This part lies on top of a row of 11 battery cells and keeps order there: busbars, sense wires and vent gas each need their place. Heights count from the cells' tops, x and y from the row's middle.

- Cells at 40 mm pitch along x. Posts 16 mm across and 2.5 mm high at y ±57.5. Vents 20 x 12 mm, long in y, at y = 0.
- Ten bars, 64 x 24 x 2 mm, are welded onto neighbouring posts. The first joins x 200 and 160 at y -57.5; then they change sides in turn. Their humps reach 7.5 mm.
- A film cover and a 36 mm wide steel rail along the middle rest on the part at 10.5 mm and hold the cells down.
- Sixteen wires, from twelve voltage taps and two thermistors, run along the row in bundles up to 3.4 mm, tied near each cell with 2.5 mm ties, out of the gas.
- Flame retardant; 100,000 a year.

The part is 439 mm long and must drop over 22 posts, so I mould it in PC-ABS V0, which shrinks little and evenly.

The deck is 1.8 mm thick, 0.7 mm below the posts' tops, so a bar always sits on metal for welding. Slots of 17.6 x 16.6 mm locate it on the posts, with more freedom along the row. Ten fenced pockets, 0.4 mm wider than the bars a side, hold them in their alternating places.

Four ribs run lengthwise, 10.5 mm high. The inner two, at y ±14.5, carry the rail. They also form a duct over the vents, which open through 22 x 14 mm slots. The outer two support the cover's edges.

Wires run outside the duct in two lanes at y ±22, with 12 tie bridges. Each bridge spans a 4 x 12 mm window in the deck. The mould's core reaches up through the window, so no slide is needed.

The part in build123d (millimetres):

```python
"""Rear carrier."""

from build123d import *

cells = 11
cell_t = 38
cell_w = 148
pad_gap = 2
film = 0.5
post_y, cell_post_d, post_h = 57.5, 16, 2.5
pitch = cell_t + pad_gap
row_l = cells * pitch - pad_gap + 2 * film
cell_xs = [(cells // 2 - i) * pitch for i in range(cells)]
carrier_t, carrier_h, rib, duct_y, vent = 1.8, 10.5, 1.8, 14.5, (14, 22)  # its deck lies 0.7 under the posts' tops
bar_w = 24
bar_t = 2
bridge, tie_window = (10, 4), (4, 12)  # moulded bridges for ties 2.5 wide, and the windows that core them
lane_y = 22
tie_ahead = 13


def grown(size, radius, by, **options):
    return RectangleRounded(size[0] + 2 * by, size[1] + 2 * by, radius + by, **options)


def level(z):
    return Plane.XY.offset(z)


def bar_places(side):
    """The series bars of the front (-1) or rear (1) row lie toward the other row and away from it in turn."""
    return [(x - pitch / 2, side * (post_y if i % 2 else -post_y)) for i, x in enumerate(cell_xs[:-1])]


def tie_windows(places, top):
    """The rooms under bridges that are top high."""
    with BuildPart() as p:
        with BuildSketch(), Locations(*places):
            RectangleRounded(*tie_window, 0.8)
        extrude(amount=top - rib, taper=3)
    return p.part


def tie_bridges(places, z, top):
    """Bars along X on a deck at z; a cable tie goes under each and round the bundle on it, with its head to the side."""
    with BuildSketch(level(z)) as bars, Locations(*places):
        RectangleRounded(*bridge, 1)
    extrude(bars.sketch, top - z, taper=1)
    add(tie_windows(places, top), mode=Mode.SUBTRACT)


def lane_ties(side):
    """One ahead of each cell's tap, in the two lanes in turn; the last is where the inner lane leaves the row."""
    return [(x + tie_ahead, side * (-1) ** i * lane_y) for i, x in enumerate(cell_xs + cell_xs[:1])]


side = 1

pocket, fence = (pitch + bar_w + 0.8, bar_w + 0.8), post_h + bar_t
with BuildPart() as p:
    with BuildSketch():
        RectangleRounded(row_l, cell_w, 3)
    extrude(amount=carrier_t)
    with BuildSketch(level(carrier_t)), Locations(*bar_places(side)):  # a pocket for each bar
        grown(pocket, 0.8, rib)
    extrude(amount=fence - carrier_t, taper=1)
    with BuildSketch(level(carrier_t)):  # ribs that carry cover and rail; the inner ones keep vent gas off the wires
        with GridLocations(0, 2 * duct_y, 1, 2):
            Rectangle(row_l - 6, rib)
        with GridLocations(0, 2 * post_y + pocket[1] + rib + 0.8, 1, 2):
            Rectangle(row_l - 6, rib)
    extrude(amount=carrier_h - carrier_t, taper=1)
    with BuildSketch(level(fence)), Locations(*bar_places(side)):
        RectangleRounded(*pocket, 0.8)
    extrude(amount=carrier_t - fence, taper=1, mode=Mode.SUBTRACT)
    with BuildSketch():
        with GridLocations(pitch, 2 * post_y, cells, 2):  # the posts locate it
            SlotOverall(cell_post_d + 1.6, cell_post_d + 0.6)
        with GridLocations(pitch, 0, cells, 1):
            SlotOverall(vent[1], vent[0], rotation=90)
    extrude(amount=carrier_t, mode=Mode.SUBTRACT)
    tie_bridges(lane_ties(side), carrier_t, carrier_t + rib)

result = p.part
```
